A vacuum hose of 10 mm bore is pushed by hand, with about 55 N, onto this connection at the rear of a laboratory machine. It screws into a valve's G1/4 port, 13 mm deep, over a 2 mm sealing washer of 20.6 mm outside diameter; from that washer's outer face, the cabinet's rear wall has a rubber grommet of 20 mm bore between 5 and 11 mm. The connection is fitted from outside, after the valve and the wall are in place. Water and ethanol vapour pass through at full vacuum, and the passage must be at least 6 mm wide. The yearly need is 300.

Vapour points to 316 stainless, turned from bar with a 7 mm bore right through.

The thread is 12 mm long, and 10 mm of it enter the port past the washer. Its relief is 11.2 mm across, which leaves a 2.1 mm wall round the bore. A 20 mm shoulder presses on the washer.

The same 20 mm body runs on for 20 mm and fills the grommet. Because it is tightened from outside, the two flats, 17 mm apart, lie on its last 6 mm, clear of the grommet by 3 mm.

Three barbs follow in 18 mm. Their crests are 11.5 mm, so the hose stretches by 15%. Each has a 3.5 mm slope towards the tip, which the hose climbs, and a square step on the other side, which holds it.

The model, in build123d:

```python
"""Hose barb."""

from build123d import *

BASE = (Align.CENTER, Align.CENTER, Align.MIN)
CUT = Mode.SUBTRACT
G14 = (13.16, 1.337)
LINE_BORE = 7
NIPPLE = 12
BARB_BODY, BARB_AF, BARB_NECK, BARB_ROOT, BARB_CREST, BARB_PITCH, BARBS = 20, 17, 20, 10, 11.5, 6, 3  # for 10 mm hose


def section(corners, plane=Plane.XZ):
    """A closed sketch; a third number rounds that corner."""
    with BuildSketch(plane) as sketch:
        Polygon(*[c[:2] for c in corners], align=None)
        for c in corners:
            if len(c) == 3:
                fillet(sketch.vertices().sort_by_distance((c[0], c[1], 0))[0], c[2])
    return sketch.sketch


def rod(d, z0, z1, mode=Mode.ADD):
    with Locations((0, 0, z0)):
        Cylinder(d / 2, z1 - z0, align=BASE, mode=mode)


def slab(size, z0, z1, mode=Mode.ADD, centre=(0, 0)):
    with Locations((*centre, z0)):
        Box(*size, z1 - z0, align=BASE, mode=mode)


def tube(outer, inner, z0, z1):
    with BuildPart() as part:
        rod(outer, z0, z1)
        rod(inner, z0, z1, CUT)
    return part.part


NIPPLE_LINE, NIPPLE_RELIEF = [(G14[0] / 2 - 1, -NIPPLE), (G14[0] / 2, 1 - NIPPLE), (G14[0] / 2, 0)], (11.2, 2.5)
BARB_L, BARB_FLATS = BARB_NECK + BARBS * BARB_PITCH, 6
BARB_LINE = [(BARB_BODY / 2, BARB_NECK), (BARB_ROOT / 2, BARB_NECK),
             *[p for z in range(BARB_NECK, BARB_L, BARB_PITCH) for p in ((BARB_ROOT / 2, z + 2), (BARB_CREST / 2, z + 2), (BARB_CREST / 2, z + 2.5), (BARB_ROOT / 2, z + BARB_PITCH))]]

with BuildPart() as part:
    revolve(section([(LINE_BORE / 2, -NIPPLE), *NIPPLE_LINE, (BARB_BODY / 2, 0), *BARB_LINE, (LINE_BORE / 2, BARB_L)]), Axis.Z)
    add(tube(G14[0] + 1, NIPPLE_RELIEF[0], -NIPPLE_RELIEF[1], 0), mode=CUT)
    for s in (-1, 1):
        slab((4, BARB_BODY), BARB_NECK - BARB_FLATS, BARB_NECK, CUT, (s * (BARB_AF / 2 + 2), 0))

result = part.part
```
